Closing the rear of a 20 mm oil cylinder at 7 MPa, this cover also passes up to 5.7 l/min from a G 1/8 fitting on top, with a bleeder at the side, and stops the returning piston; we need 600 a year. Measured rearward from the joint face on the bore axis, the piston's nut stops at −5 mm with an M8 rod end standing 0.7 mm beyond it, and four M5 bolts on 20 × 33 mm, 23 mm long under heads 9 mm across and 3 mm high, must reach 9 mm into the body, which is 30 mm wide and 42 mm high about the axis; their shanks are 6.7 mm thick for the first 5 mm. A steel foot, 5 mm thick with a 26 mm centring hole, rests on the bolt heads, and 3 mm dowels 16.5 mm below the axis locate cover to body, standing 2.5 mm out of it, and foot to cover.

The oil pushes with 7 × 314 = 2,200 N, which a solid block of 6061-T6 carries easily. It is milled from flat bar, its spigot is turned, and it is anodised.

The bolts set the seat for their heads 14 mm from the joint. The block is 16.8 mm long, so the heads stand 0.2 mm proud and the foot rests on steel. A round counterbore of 9.5 mm would leave only 0.25 mm of wall at the side and break 0.25 mm through the top or bottom, so each runs out through its corner.

The 19.92 mm spigot reaches 5 mm into the bore and holds an O-ring. A recess 12 mm across and 2 mm deep clears the rod's end and lets oil behind the piston. Two 4 mm drillings join it to the port.

A 25.95 mm boss centres the foot. The slot for the body's dowel points at the axis, so the dowel stops rotation and leaves centring to the spigot.

The model, in build123d:

```python
"""Head cover."""

import math
from build123d import *

BORE = 20
M4 = (4, 0.7, 3.3)
PIPE = (9.728, 0.907, 8.7)
POINT = 140  # drill point
WIDTH = 30
HEIGHT = 42
EDGE = 0.3
BOLT_Y, BOLT_Z, BOLT_HOLE = 20, 33, 5.5
LEAD_IN = 0.5
DOWEL_Z = -BOLT_Z / 2
DOWEL_HOLE, DOWEL_SEAT, DOWEL_DRILL_D, DOWEL_DRILL = 2.98, 5.5, 2.8, 6.2  # reamed for a press fit
DOWEL_SLOT_L, DOWEL_SLOT_W, DOWEL_SLOT_DEPTH = 4, 3.05, 3
COVER_PORT_X = 8
PORT_TAP, PORT_DRILL, SPOT_FACE_D, SPOT_FACE_DEPTH = 10.5, 14.5, 15, 0.1
DUCT_D, DUCT_DEPTH = 4, 23.5
COVER_BLEED_Z = 8
BLEED_TAP, BLEED_DRILL, BLEED_POINT, BLEED_DUCT, BLEED_DEPTH = 6.4, 7.5, 118, 1.5, 14
COVER_GRIP, RELIEF_W, RELIEF_DEPTH = 14, 9.5, 2.8
COVER_L = COVER_GRIP + RELIEF_DEPTH
BOSS_L, SLEEVE_HOLE, SLEEVE_HOLE_DEPTH = 4, 7, 6  # the rear foot's pilot, and room for the bolts' sleeves
SPIGOT_D, SPIGOT_L, SPIGOT_LAND, COVER_DUCT = 19.92, 5, 1.5, 15.5
RECESS_D, RECESS_DEPTH = 12, 2  # clears the rod's end and lets the oil behind the piston
STATIC_ROOT = 17.6
STATIC_W = 2
NOSE_D = 25.95
BOLTS = [(y * BOLT_Y / 2, z * BOLT_Z / 2) for y, z in ((-1, 1), (1, 1), (1, -1), (-1, -1))]
UNDER_FACE = (Align.CENTER, Align.CENTER, Align.MAX)


def point_length(d, angle=POINT):
    """Length of the cone that a drill leaves."""
    return d / 2 / math.tan(math.radians(angle / 2))


def half_section(*steps):
    """The half section of a round piece about X, from (x, diameter) corners."""
    with BuildSketch() as section:
        with BuildLine():
            Polyline(*[(x, d / 2) for x, d in steps], close=True)
        make_face()
    return section.sketch


def groove(x, width, d_from, d_to):
    """The half section of a groove or seat about X."""
    return half_section((x, d_from), (x + width, d_from), (x + width, d_to), (x, d_to))


def drilling(d, depth, angle=POINT):
    """The room of a blind hole, from z = 0 down."""
    with BuildPart() as hole:
        with BuildSketch(Plane.XZ):
            Polygon((0, 0), (0, -depth - point_length(d, angle)), (d / 2, -depth), (d / 2, 0), align=None)
        revolve(axis=Axis.Z)
    return hole.part


def tapping(thread, tapped, drilled, angle=POINT):
    """The room of a blind tapped hole, from z = 0 down."""
    core = drilling(thread[2], drilled, angle)
    with BuildPart() as hole:
        add(core)
        Cylinder(thread[0] / 2, tapped, align=UNDER_FACE)
    return hole.part


def dowel_hole():
    """The room of a dowel's reamed seat, from z = 0 down."""
    core = drilling(DOWEL_DRILL_D, DOWEL_DRILL)
    with BuildPart() as hole:
        add(core)
        Cylinder(DOWEL_HOLE / 2, DOWEL_SEAT, align=UNDER_FACE)
        Cone(DOWEL_HOLE / 2, DOWEL_HOLE / 2 + EDGE, EDGE, align=UNDER_FACE)
    return hole.part


def dowel_slot():
    """The room of the slot that a dowel enters, along X and from z = 0 down, with its lead-in."""
    with BuildPart() as slot:
        with BuildSketch():
            SlotOverall(DOWEL_SLOT_L + 2 * EDGE, DOWEL_SLOT_W + 2 * EDGE)
        extrude(amount=-EDGE, taper=45)
        with BuildSketch():
            SlotOverall(DOWEL_SLOT_L, DOWEL_SLOT_W)
        extrude(amount=-DOWEL_SLOT_DEPTH)
    return slot.part


def oilway(x, bleed_z):
    """The room of a spot-faced port in the top face, and of its bleeder from the side."""
    port = tapping(PIPE, PORT_TAP, PORT_DRILL)
    seat, vent = tapping(M4, BLEED_TAP, BLEED_DRILL, BLEED_POINT), drilling(BLEED_DUCT, BLEED_DEPTH)
    with BuildPart() as room:
        with Locations((x, 0, HEIGHT / 2)):
            add(port)
            Cylinder(SPOT_FACE_D / 2, SPOT_FACE_DEPTH, align=UNDER_FACE)
        with Locations(Location((x, -WIDTH / 2, bleed_z), (90, 0, 0))):
            add([seat, vent])
    return room.part


oil, riser, duct = oilway(COVER_PORT_X, COVER_BLEED_Z), drilling(DUCT_D, DUCT_DEPTH), drilling(DUCT_D, COVER_DUCT)
sleeve, dowel, slot = drilling(SLEEVE_HOLE, SLEEVE_HOLE_DEPTH), dowel_hole(), dowel_slot()
end = COVER_L + BOSS_L
spigot = half_section((0, 0), (0, SPIGOT_D), (-SPIGOT_L + LEAD_IN, SPIGOT_D), (-SPIGOT_L, SPIGOT_D - 2 * LEAD_IN), (-SPIGOT_L, 0))
boss = half_section((COVER_L, 0), (COVER_L, NOSE_D), (end - LEAD_IN, NOSE_D), (end, NOSE_D - 2 * LEAD_IN), (end, 0))
with BuildPart() as cover:
    with BuildSketch(Plane.YZ):
        Rectangle(WIDTH, HEIGHT)
    extrude(amount=COVER_L)
    chamfer(cover.edges().filter_by(Axis.X), EDGE)
    revolve(spigot, Axis.X)
    revolve(boss, Axis.X)
    revolve(groove(-SPIGOT_L + SPIGOT_LAND, STATIC_W, STATIC_ROOT, BORE), Axis.X, mode=Mode.SUBTRACT)
    revolve(groove(-SPIGOT_L, RECESS_DEPTH, 0, RECESS_D), Axis.X, mode=Mode.SUBTRACT)
    with BuildSketch(Plane.YZ.offset(COVER_L)):  # counterbores for the bolts' heads, run out through the corners
        for y, z in BOLTS:
            SlotCenterPoint((y + math.copysign(5, y), z + math.copysign(5, z)), (y, z), RELIEF_W)
    extrude(amount=-RELIEF_DEPTH, mode=Mode.SUBTRACT)
    with BuildSketch(Plane.YZ):
        with Locations(*BOLTS):
            Circle(BOLT_HOLE / 2)
    extrude(amount=COVER_L, mode=Mode.SUBTRACT)
    with Locations(*[Location((COVER_GRIP, y, z), (0, 90, 0)) for y, z in BOLTS]):
        add(sleeve, mode=Mode.SUBTRACT)
    with Locations(Location((COVER_L, 0, DOWEL_Z), (0, 90, 0))):
        add(dowel, mode=Mode.SUBTRACT)
    with Locations(Location((0, 0, DOWEL_Z), (0, -90, 0))):
        add(slot, mode=Mode.SUBTRACT)
    add(oil, mode=Mode.SUBTRACT)
    with Locations((COVER_PORT_X, 0, HEIGHT / 2)):
        add(riser, mode=Mode.SUBTRACT)
    with Locations(Location((-SPIGOT_L, 0, 0), (0, -90, 0))):
        add(duct, mode=Mode.SUBTRACT)

result = cover.part
```
